- Rear shield of a 5.5 kW servo motor: it centres the rear bearing and carries the holding brake.
- Datum: rear face of the motor housing; z to the rear.
- Housing: bore 156 mm, outside 178, four M5 threads on a 167 circle. The windings end at z −8.
- Bearing: outer ring 72 × 17 mm, from z −4 to 13. Behind it a wave washer, 3 mm high as fitted, presses with 200 N.
- Brake: 134 mm across, seated at z 22; 70 N m; three M5 screws on a 112 circle.
- End cap: bore 148, outside 177.4, seated at z 20. Its screws run on into the housing.
- Leads pass at radius 69, at −10°, −24° and 204°: at most three of 2.4 mm in a hole, side by side along that circle.
- Warm, dry inside; 450 a year.

Bearing, housing and cap must share one axis, so this is a turned part. Aluminium 6061-T6 is light, carries heat off and turns fast.

The 72 mm bearing seat and the 155.9 mm spigot, 4 mm long, both open to the front and can be turned in one clamping. The seat is 20 mm deep: 17 for the bearing and 3 for the wave washer. A lip with a 64 mm hole backs the washer and lets the shaft through.

A disc 20 mm thick lies between housing and cap. A second spigot, 2 mm high, centres the cap and is the brake's seat. The brake's torque loads each screw with 70 / (3 × 0.056) = 420 N, little for M5 in threads 13 mm deep. Three 8 mm holes pass the leads. The brake covers 2 mm of each hole, and the leads clear it by 69 − 1.2 − 67 = 0.8 mm. The part is anodised.

CAD program (OpenSCAD, mm):

```openscad
// Large motor shield. z = 0 is the motor's mounting face; the datum, the housing's rear face, lies at z = 170.

$fn = 96;

SLIP = 0.04;
RUN = 0.1;
PITCH = 0.8;  // M5
CLEAR = 5.5;  // M5, ISO 273

body = 178;
length = 170;
stator = 156;
bearing = [35, 72, 17];
shield = 20;
ties = [167, 5, 40];
brake_bolts = [112, 5, 50];
cap = 156;
leads = [69, 8];
sockets = [44, -20];
wave = [71.6, 61, 0.8, 3];

EARTH_LEAD = -10;  // the angle at which it passes the shield
CAP_WALL = 4;
TAIL_PLAY = 0.6;
eps = 1;

rear_bearing_z = length - 4;
wave_washer_z = rear_bearing_z + bearing[2];
floor_z = wave_washer_z + wave[3];
back = length + shield;
brake_z = back + 2;

function polar(r, angle) = r * [cos(angle), sin(angle)];

function outboard(spot, r) = spot * r / norm(spot);

function toward(here, other, c) = here + (other - here) * c / norm(other - here);

// The points of a turned outline; a corner [r, z, c] is broken by c.
function chamfered(corners) = [
    for (i = [0 : len(corners) - 1])
        let (n = len(corners),
             xy = function (k) [corners[k % n][0], corners[k % n][1]],
             here = xy(i))
        each len(corners[i]) > 2
            ? [for (k = [i + n - 1, i + 1]) toward(here, xy(k), corners[i][2])]
            : [here]
];

module motor_shield_outline() {
    d = bearing[1];
    r = (body - TAIL_PLAY) / 2;
    rim = (stator - RUN) / 2;
    cap_r = cap / 2 - CAP_WALL - SLIP / 2;
    polygon(chamfered([
        [d / 2, rear_bearing_z, 0.5],
        [rim, rear_bearing_z, 0.5],
        [rim, length],
        [r, length, 0.5],
        [r, back, 0.5],
        [cap_r, back],
        [cap_r, brake_z, 0.5],
        [d / 2 - 4, brake_z, 0.5],
        [d / 2 - 4, floor_z],
        [d / 2, floor_z]
    ]));
}

// A through hole, down from z = 0.
module drilled(d, depth) {
    translate([0, 0, -depth - eps])
        cylinder(d = d, h = depth + 2 * eps);
}

// Threads stand at their major diameter, on a deeper core hole.
module tapped(d, depth) {
    r = d / 2;
    core = (d - PITCH) / 2;
    bottom = depth + 2 * PITCH;
    rotate_extrude()
        polygon([
            [0, eps], [r, eps], [r, -depth], [core, -depth],
            [core, -bottom], [0, -bottom - core * tan(20)]
        ]);
}

brake_spots = [for (a = [60, 180, 300]) polar(brake_bolts[0] / 2, a)];

// Where the phases, the thermistor's cores and the stator's earth lead pass the shield.
lead_spots = [
    outboard(sockets, leads[0]),
    outboard([-sockets[0], sockets[1]], leads[0]),
    polar(leads[0], EARTH_LEAD)
];

module motor_shield_holes() {
    for (a = [45 : 90 : 315])
        translate([each polar(ties[0] / 2, a), back])
            drilled(CLEAR, shield);
    for (spot = brake_spots)
        translate([each spot, brake_z])
            tapped(brake_bolts[1], 2.6 * brake_bolts[1]);
    for (spot = lead_spots)
        translate([each spot, brake_z])
            drilled(leads[1], shield + 6);
}

difference() {
    rotate_extrude($fn = 360)
        motor_shield_outline();
    motor_shield_holes();
}
```
